This small lever holds a breaker pole closed and lets go when a trip lever moves. Datum: its own pivot, x forward, y up, contacts open.

The pivot is a stud collar, 2.6 mm in diameter, with 1.4 mm between the carrier's boss and the stud's head. A link of 1.2 mm wire acts at (3.6, 0) and pushes with 17 N when closed. The plastic trip lever turns about (−7, 7.2). Its hook has a ledge 0.8 mm wide, from x −7 to −6.2 at y −0.8. The latch turns 6.5° to land on it and then bears with 8 N.

After a trip it swings on to 73°, and the hook must slide along it without catching. On the way back it stops against a post on the carrier, radius 1.1 mm at (−0.52, 6.5).

The edge that bears must stay smooth for the life of the breaker. Quantity: 300,000 a year.

All the work is done in one plane, so a flat blank is enough: 1.2 mm cold-rolled steel, stamped, shaved where the hook touches it, tumbled to take off the burr, and zinc-plated. Stamping alone leaves only about a third of the edge's thickness smooth and the rest torn and sloping, which tumbling doesn't cure. So a second station in the die shaves the toe's underside and the back, and the toe bears over nearly its whole thickness. In the 1.4 mm space it has 0.2 mm of end play. Its pivot hole is 2.7 mm and the link's hole 1.3 mm, with 1.2 mm of metal in front of it.

The toe reaches 7 mm behind the pivot. Its underside slopes by 6.5°, the angle that the latch turns before it lands. It therefore lies flat on the ledge instead of digging in with a corner. The toe's rounded corner leaves about 0.57 mm of the ledge bearing, so the pressure is 8 / (1.2 x 0.57) = 12 MPa, which suits plastic.

Above the toe, the back is rounded in two large arcs. The hook rides on it while the pole is tripped. The upper end of that back forms a finger, which meets the carrier's post and sets the rest position.

The model, in FreeCAD:

```python
"""Latch. About its pin. The toe lies flat on the trip lever's hook, which rides on the round back while it is tripped."""

import math

import FreeCAD as App
import Part
from FreeCAD import Vector

PLAY = 0.1
LATCH_PIN = Vector(7, -7.2, 0)
LATCH_EYE = Vector(3.6, 0, 0)
LINK_HOLE = 1.3
LATCH_T = 1.2
LATCH = [(-LATCH_PIN.x, 0, 0.2), (-2.9, -0.47, 0.6), (-2.4, -3.2, 2), (5.45, -1.5, 1.7), (5.45, 1.5, 1.7), (-0.7, 2.8, 0.6),
         (-1.69, 6.79, 0.2), (-4.03, 6.21, 6.2), (-LATCH_PIN.x, 2.41, 6.2)]
COLLAR_D = 2.6
STUD_HOLE = COLLAR_D + PLAY


def outline(corners):
    """Draws a polygon's face; the third number rounds that corner."""
    points = [Vector(x, y, 0) for x, y, radius in corners]
    arcs = []
    for i, (x, y, radius) in enumerate(corners):
        corner = points[i]
        back = (points[i - 1] - corner).normalize()
        ahead = (points[(i + 1) % len(points)] - corner).normalize()
        half = back.getAngle(ahead) / 2
        setback = radius / math.tan(half)
        middle = (back + ahead).normalize() * (radius / math.sin(half) - radius)
        arcs.append((corner + back * setback, corner + middle, corner + ahead * setback))

    edges = []
    for i, (start, middle, end) in enumerate(arcs):
        edges.append(Part.Arc(start, middle, end).toShape())
        edges.append(Part.LineSegment(end, arcs[(i + 1) % len(arcs)][0]).toShape())
    return Part.Face(Part.Wire(edges))


latch = outline(LATCH).extrude(Vector(0, 0, LATCH_T))
latch = latch.cut(Part.makeCylinder(STUD_HOLE / 2, LATCH_T))
latch = latch.cut(Part.makeCylinder(LINK_HOLE / 2, LATCH_T, LATCH_EYE))

result = latch
Part.show(result)
```
